- Lies on the left edge of a carrier's sloping nose plate. It packs up a corner cover and brings the hull's edge level with the track flap beside it.
- Datum: u to the left of the hull's middle, v up the slope from the ridge.
- Flap: its edge is at u = 157 and its top face 4 mm above the nose plate. It must swing freely. Its hinge axis lies 5 mm above its top face, passes over (171, 0) and falls outward at 21° to u.
- Cover: lies on this piece, its underside level with the flap's top face. It has edges at u = 155 and v = 4, reaches in to u = 62 along the top and to a free corner at (25, -55), and ends at v = -90. Its lower edge runs from that corner to (142, -90).
- M5 screws through everything into the hull: (142, -78), (142, -7) and (71, -7), with their heads in the cover; (142, -149), where nothing lies on top and the head must not stand proud.
- Room: the nose plate ends at v = -171.
- Mud and branches. 30 a year.

The height is given: 4 mm, so 4 mm S235 sheet, laser cut and painted, needs no machining on its faces.

The cover is screwed along two edges only, and an angle with arms 25 mm wide under those edges would save 0.16 kg. But it would leave the cover hollow toward the middle. There the cover's lower edge would stand 4 mm off the nose plate, and the slot, up to 63 mm deep, would face down the slope and take in mud and twigs.

So the piece fills the cover's outline, out to the free corner at (25, -55). Along the lower edge the two make one closed step, 8 mm high. From (130, -86.4) only a side arm 25 mm wide runs on, to v = -165. There are at least 11 mm from every screw to the edges.

The side arm goes on below the cover, so the edge beside the flap stays level almost to the tip and there is no step between the two to catch branches. The arm's own end is still a 4 mm step that faces down the slope. The piece leaves the shut flap 2 mm. As the flap lifts, its lower edge near the hinge first swings toward the piece, and 0.8 mm is left.

The three screw holes under the cover are plain, 5.5 mm. A fourth like them, at (52, -30), clears the tip of a screw that holds the camera from inside: it ends flush with the nose plate, but its length's tolerance lets it stand 0.3 mm proud, and the piece would not lie flat. The lowest is countersunk for its own head. The corners are rounded to 2 mm.

CAD program (CadQuery, mm):

```python
"""Nose strip left."""

import cadquery as cq

LEFT = 1
CLEAR = {2: 2.4, 3: 3.4, 4: 4.5, 5: 5.5, 6: 6.6, 8: 9, 10: 11, 12: 13}
SUNK_HEAD = 2.24  # ISO 10642 head, in diameters
TUB_HALF = 155
PLATE_T = 4
NOSE_TOP_V = 4
NOSE_SCREW = 5
NOSE_SCREW_U, NOSE_SCREW_VS = 142, (-149, -78, -7)
STRIP_W, STRIP_END_V = 25, -165
COVER_TOP_U = 62
COVER_CORNER, COVER_TIP = (25, -55), (142, -90)
COVER_SCREWS = [(NOSE_SCREW_U, NOSE_SCREW_VS[1]), (NOSE_SCREW_U, NOSE_SCREW_VS[2]), (NOSE_SCREW_U / 2, NOSE_SCREW_VS[2])]
STRIP_SCREW = (NOSE_SCREW_U, NOSE_SCREW_VS[0])
HOLDER_SCREW = (52, -30)  # holds the camera from inside; its tip ends flush with the nose plate

SUNK = dict(diameter=CLEAR[NOSE_SCREW], cskDiameter=SUNK_HEAD * NOSE_SCREW, cskAngle=90)
side = LEFT

inner = TUB_HALF - STRIP_W
slant = (COVER_TIP[1] - COVER_CORNER[1]) / (COVER_TIP[0] - COVER_CORNER[0])
under = COVER_CORNER[1] + (inner - COVER_CORNER[0]) * slant  # the cover's lower edge meets the side arm here
outline = [(TUB_HALF, NOSE_TOP_V), (COVER_TOP_U, NOSE_TOP_V), COVER_CORNER, (inner, under), (inner, STRIP_END_V), (TUB_HALF, STRIP_END_V)]
strip = (
    cq.Workplane("XY")
    .polyline([(side * u, v) for u, v in outline])
    .close()
    .extrude(PLATE_T)
    .edges("|Z")
    .fillet(2)
    .faces(">Z")
    .workplane(origin=(0, 0, PLATE_T))
    .pushPoints([(side * STRIP_SCREW[0], STRIP_SCREW[1])])
    .cskHole(**SUNK)
    .faces(">Z")
    .workplane(origin=(0, 0, PLATE_T))
    .pushPoints([(side * u, v) for u, v in [*COVER_SCREWS, HOLDER_SCREW]])
    .hole(CLEAR[NOSE_SCREW])
)

result = strip
```
